Under one lid of a toy toolbox, this part slides to lock the other lid. 100,000 a year. Datum: x rearward and y across from the roof's centre, z from the floor; mm.

- Other lid: tongues 3 thick at x −14.5 and 14.5, ending at y −17.2. Their eyes span y −14.1 to −9.5, z 93.4 to 97.7, and are entered from the rear. Each pulls with 23 N down and 36 N toward +y.
- Channel: y −21 to −17.6, z 93.9 to 100.2. A wall at y −5.25 can take the +y pull.
- Latch: a rib 1.6 thick at y −18.5 pushes rearward from x −32.4, by 3.8, between z 87 and 78.
- Spring: 4.6 across, 11 long, axis y −23.3, z 97, from x 0 to a seat at x 11; 1.5 to 2.8 N.
- Rearward room: 4.
- Toward the front: the lid's ceiling lies at z 95.4 ahead of x −30.3; there it rises in an end wall that leans rearward by 13 degrees. A rib with its rear face at x −2, from y −25.8 to −21, can stop the bolt against its spring.
- Closing the lid must push it aside by itself.

Acetal slides on the lid's plastic without sticking, which matters because the spring gives only 1.5 N at rest. The bolt is injection moulded flat.

A 3 mm bar runs past the tongues' ends, and two arms reach in beside them to y −5.45. The far lid's pull thus presses the arms' ends on the wall instead of bending the bar. Each arm has a pawl that enters its eye by 2.2 mm. Loaded 1.7 mm from its root, a section of 3.6 by 3.4 mm sees about 14 MPa. The latch's 3.8 mm stroke clears the pawl with 1.6 mm in hand.

The pawls' undersides slope at 45 degrees, so the tongues push the bolt back as the lid shuts. A finger hangs from the front end down to z 74.5, low enough to stay on the latch's rib as that swings down. A gusset stiffens it, and its lower front edge is chamfered to meet the rib. An ear with a 3.2 mm spigot centres the spring.

The part in FreeCAD (millimetres):

```python
"""Lid bolt."""

from math import radians, sqrt, tan

import FreeCAD as App
import Part
from FreeCAD import Vector

WALL = 1.6
THIN = 1.4  # ribs
DRAFT = 0.6  # degrees; upright walls lean by it
PLAY = 0.2  # between moulded pieces
BLEND = 0.4  # on small edges that show
OVER = 1  # how far a cut runs past the face that it opens
LEAD_IN = 0.3
BOSS_D = 5.4
PLINTH_LEAN = 13
STEP_Y = -3.55  # where the lid's roof steps up, over the wall that backs the arms
HORN_X = -32.4
TONGUES_X = (-14.5, 14.5)
TONGUE_T = 3
TONGUE_Y = -17.2
PAWL_Y = (-13.6, -10)
PAWL_Z = 97.4
PAWL_BITE = 2.2
PAWL_LAND = 0.6
CATCH_PLAY = 0.6  # between the two lids' pieces
BOLT_T, BOLT_Z, BOLT_TRAVEL = 3, (94, 100), 4
BOLT_Y = (TONGUE_Y - CATCH_PLAY - BOLT_T, TONGUE_Y - CATCH_PLAY)
BOLT_ARMS_X = [x + TONGUE_T / 2 + CATCH_PLAY for x in TONGUES_X]
FINGER_X, FINGER_Y, FINGER_Z, FINGER_LEAD, FINGER_HEEL_X = (-32.3, -29.7), -13.5, (74.5, 94.8), 1.4, -26
COVER_SCREWS = [(-18.2, -23.8), *((x + BOLT_T + BOLT_TRAVEL + BOSS_D / 2, sum(PAWL_Y) / 2) for x in BOLT_ARMS_X)]
BOLT_EAR_X = (COVER_SCREWS[1][0] + THIN / 2, COVER_SCREWS[1][0] + THIN / 2 + 2)
SPIGOT_D = 3.2
SPIGOT_LENGTH = 3
POCKET_D = 5
BOLT_SPRING_Y, BOLT_SPRING_Z = BOLT_Y[0] - POCKET_D / 2, sum(BOLT_Z) / 2
X, Y = Vector(1, 0, 0), Vector(0, 1, 0)


def slope(degrees):
    return tan(radians(degrees))


def at_y(y):
    """Sketch plane with coordinates (x, z)."""
    return lambda u, v: Vector(u, y, v)


def at_z(z):
    """Sketch plane with coordinates (x, y)."""
    return lambda u, v: Vector(u, v, z)


def outline(plane, *corners, inset=0):
    """A closed wire; a corner is (u, v), or (u, v, radius) if it is rounded.

    Only a clockwise, right-angled outline at a height z can be inset.
    """
    points = [plane(*corner[:2]) for corner in corners]
    rounds = []
    for i, (u, v, *radius) in enumerate(corners):
        back = (points[i - 1] - points[i]).normalize()
        ahead = (points[(i + 1) % len(points)] - points[i]).normalize()
        shift = inset * back.cross(ahead).z  # negative at an inner corner
        point = points[i] + (back + ahead) * shift
        r = radius[0] - shift if radius else 0
        rounds.append((r, point + back * r, point + (back + ahead) * (r * (1 - sqrt(0.5))), point + ahead * r))
    edges = []
    for (r, start, middle, end), following in zip(rounds, rounds[1:] + rounds[:1]):
        if r:
            edges.append(Part.Arc(start, middle, end).toShape())
        edges.append(Part.LineSegment(end, following[1]).toShape())
    return Part.Wire(edges)


def block(x, y, z):
    """A block that fills the three spans at its top and narrows downwards."""
    corners = [(x[0], y[0]), (x[0], y[1]), (x[1], y[1]), (x[1], y[0])]
    bottom = outline(at_z(z[0]), *corners, inset=(z[1] - z[0]) * slope(DRAFT))
    return Part.makeLoft([bottom, outline(at_z(z[1]), *corners)], True, True)


def make_lid_bolt():
    """A bar with two pawls. The latch pushes back the finger that hangs from its front end."""
    (low, high), (outer, inner), middle, (foot, shoulder) = BOLT_Z, BOLT_Y, BOLT_SPRING_Z, FINGER_Z
    tip, side_y = STEP_Y - WALL - PLAY * 3 / 2, BOLT_SPRING_Y - POCKET_D / 2
    front, back = BOLT_EAR_X
    arms = [corner for x in BOLT_ARMS_X for corner in ((x, inner), (x, tip, BLEND), (x + BOLT_T, tip, BLEND), (x + BOLT_T, inner, OVER))]
    ear = [(back, outer), (back, side_y, BLEND), (front, side_y, BLEND), (front, outer)]
    plan = [(FINGER_X[1], outer), (FINGER_X[1], inner), *arms[:-1], (BOLT_ARMS_X[1] + BOLT_T, outer, OVER), *ear]
    lean = (high - middle) * slope(DRAFT)
    bar = Part.makeLoft([
        outline(at_z(low), *plan, inset=lean),
        outline(at_z(middle), *plan),
        outline(at_z(high), *plan, inset=lean),
    ], True, True)
    top = high + OVER
    waste = outline(
        at_y(outer - OVER),
        (FINGER_X[1], shoulder),
        (FINGER_X[1] + (top - shoulder) * slope(PLINTH_LEAN), top),
        (FINGER_X[0], top),
        (FINGER_X[0], shoulder),
    )
    bar = bar.cut(Part.Face(waste).extrude(Y * (BOLT_T + 2 * OVER)))

    # Pawls; their undersides are ramps, by which the tongues push them back as the lid shuts
    pawls = []
    for x in BOLT_ARMS_X:
        nose = x - CATCH_PLAY - PAWL_BITE
        profile = outline(at_y(PAWL_Y[0]), (x + OVER, low), (x, low), (nose, PAWL_Z - PAWL_LAND), (nose, PAWL_Z, PLAY), (x + OVER, PAWL_Z))
        pawls.append(Part.Face(profile).extrude(Y * (PAWL_Y[1] - PAWL_Y[0])))

    # Finger, with a lead-in for the latch's rib, and a gusset
    finger = block(FINGER_X, (outer, FINGER_Y), FINGER_Z)
    lead = [e for e in finger.Edges if e.BoundBox.ZMax < foot + 0.1 and e.BoundBox.XMax < FINGER_X[0] + 1]
    finger = finger.makeChamfer(FINGER_LEAD, lead)
    profile = outline(at_y(outer), (FINGER_X[1] - OVER, foot), (FINGER_HEEL_X, low), (FINGER_HEEL_X, shoulder), (FINGER_X[1] - OVER, shoulder))
    gusset = Part.Face(profile).extrude(Y * BOLT_T).common(block((HORN_X, 0), BOLT_Y, FINGER_Z))

    spigot = Part.makeCylinder(SPIGOT_D / 2, SPIGOT_LENGTH + PLAY, Vector(back - PLAY, BOLT_SPRING_Y, middle), X)
    spigot = spigot.makeChamfer(LEAD_IN, [e for e in spigot.Edges if e.BoundBox.XMin > back + OVER])
    return bar.multiFuse([*pawls, finger, gusset, spigot]).removeSplitter()


result = make_lid_bolt()
Part.show(result)
```
